- Purpose: hold the screw that tensions a toothed belt, by pushing a slide that carries the belt's idler.
- The slide hangs under a floor 4.5 mm thick. It is 8 mm thick, and the push must come at its mid-height, on its centre line.
- Along the belt, from the idler's working place: the slide's pushed face is at 12 mm, and at 21 mm when let back. The floor is solid from 15 to 44 mm.
- From 44 to 66 mm the floor has a slot, 8 mm wide, through which a ball-ended key reaches the screw from above.
- Force: 130 N from the set belt, 418 N at a motor stall, when both runs at the idler pull with 209 N each.
- Once tension is set, the slide is locked by other screws.
- 400 a year.

This is a nut for one screw, fixed under a thin floor.

- **Stock:** 6061 bar, sawn to 10 x 26 x 8 mm, drilled, tapped and anodised. No face needs milling.
- **Height:** 8 mm, the same as the slide. A thread at half height then pushes the slide at its middle and doesn't tip it.
- **Jack thread:** M4 through the full 10 mm, two and a half diameters of aluminium for a screw that is turned under load.
- **Place:** centred 29 mm from the idler's working place, so it spans 24 to 34 mm. The slide keeps 3 mm when let back, and a 25 mm screw has its head beside the key slot.
- **Fixing:** two M4 threads, 8 mm each side of the jack screw, take countersunk screws from above. The force acts only 4 mm below the floor: 418 N x 4 mm = 1.7 N m at most. Over the 5 mm from the screws to the block's edge, that is about 170 N on each screw, which an M4 bears easily.

The model, in CadQuery:

```python
"""Jack block. The origin is the middle of its top face, which lies under the floor, 29 mm from the idler's working place; x runs along the belt, away from the idler."""

import cadquery as cq

SIDES = (1, -1)

JACK_BLOCK = (10, 26, 8)
JACK_SCREW_Y = 8
M4 = 4  # tapped holes, drawn at the thread's nominal diameter

result = (
    cq.Workplane("XY", origin=(0, 0, -JACK_BLOCK[2] / 2))
    .box(*JACK_BLOCK)
    # floor
    .faces(">Z")
    .workplane(origin=(0, 0, 0))
    .pushPoints([(0, s * JACK_SCREW_Y) for s in SIDES])
    .hole(M4)
    # jack screw
    .faces(">X")
    .workplane(origin=(0, 0, -JACK_BLOCK[2] / 2))
    .hole(M4)
)
```
